An upright air cylinder drives a riveting head down. It needs a seat on top of the head's back plate. The cylinder's axis is the datum.
- Cylinder: 53 mm square, 16 mm rod passing down, four M5 screws from above on a 40 mm square, 10 mm of each left for thread.
- Back plate: 12 mm thick, front face 12.5 mm behind the axis; M5 threads in its top edge 18.5 behind, 34 to each side.
- A gusset behind it has one M5 thread 37.5 behind the axis.
- A rivet gun with a 52 mm collar slides past, its axis 58 mm in front.
- The cylinder pulls the seat upward with 530 N.
- 20 a year.

The load is modest. Where the shelf leaves the back plate, 530 N at 12.5 mm bends a section 84 x 12 mm: 6,625 / 2,016 = 3 MPa. Threads and screw heads set the thickness instead. At 12 mm the plate gives the cylinder's screws their 10 mm of thread, and 6.5 mm remains under the sunk heads.

It is milled from 6061 plate, 75 mm deep. The front edge lies 29.5 mm ahead of the axis, so it carries the whole cylinder and still clears the passing collar by 2.5 mm. The rear edge reaches 45.5 mm back, over the gusset. Three M5 screws hold it down. If it tips about that rear edge, the two in the back plate take about 430 N each.

A 20 mm hole leaves 2 mm round the rod. The corners are chamfered, 12 mm in front and 8 behind.

CAD program (OpenSCAD, mm):

```openscad
// Cylinder shelf.

$fn = 96;

POST = 40;
POST_X = 140;
MODULE = 60;
PLATE_T = 12;
HEAD_W = 84;
SINK = 5.5;
BACK_X = POST_X - POST / 2 - MODULE - PLATE_T;
CYLINDER_X = 35.5;
SHELF_X = [6, 81];
SHELF_SCREW_Y = 34;
CYLINDER_BOLTS = 40;
CYLINDER_ROD = 16;
CLEAR = 5.5;     // M5
CAP_HEAD = 8.5;  // M5
BOTH = [-1, 1];
eps = 0.01;

SHELF_SCREWS = [
    for (b = BOTH) [BACK_X + PLATE_T / 2 - CYLINDER_X, b * SHELF_SCREW_Y],
    [SHELF_X[1] - 8 - CYLINDER_X, 0]
];

// A rectangle with its corners cut by back at low x and by front at high x.
module outline(xs, width, back, front) {
    y = width / 2;
    polygon([
        [xs[0] + back, -y], [xs[1] - front, -y],
        [xs[1], -y + front], [xs[1], y - front],
        [xs[1] - front, y], [xs[0] + back, y],
        [xs[0], y - back], [xs[0], -y + back]
    ]);
}

module hole(d, depth) {
    translate([0, 0, -eps])
        cylinder(d = d, h = depth + 2 * eps);
}

// A through hole with its head sunk into the top face.
module counterbored(sink, depth) {
    hole(CLEAR, depth);
    translate([0, 0, depth - sink])
        cylinder(d = CAP_HEAD + 1, h = sink + eps);
}

module shelf() {
    difference() {
        linear_extrude(PLATE_T)
            outline([for (x = SHELF_X) x - CYLINDER_X], HEAD_W, 12, 8);

        hole(CYLINDER_ROD + 4, PLATE_T);

        for (a = BOTH, b = BOTH)
            translate([a * CYLINDER_BOLTS / 2, b * CYLINDER_BOLTS / 2, 0])
                hole(5, PLATE_T);  // M5

        for (p = SHELF_SCREWS)
            translate([p[0], p[1], 0])
                counterbored(SINK, PLATE_T);
    }
}

shelf();
```
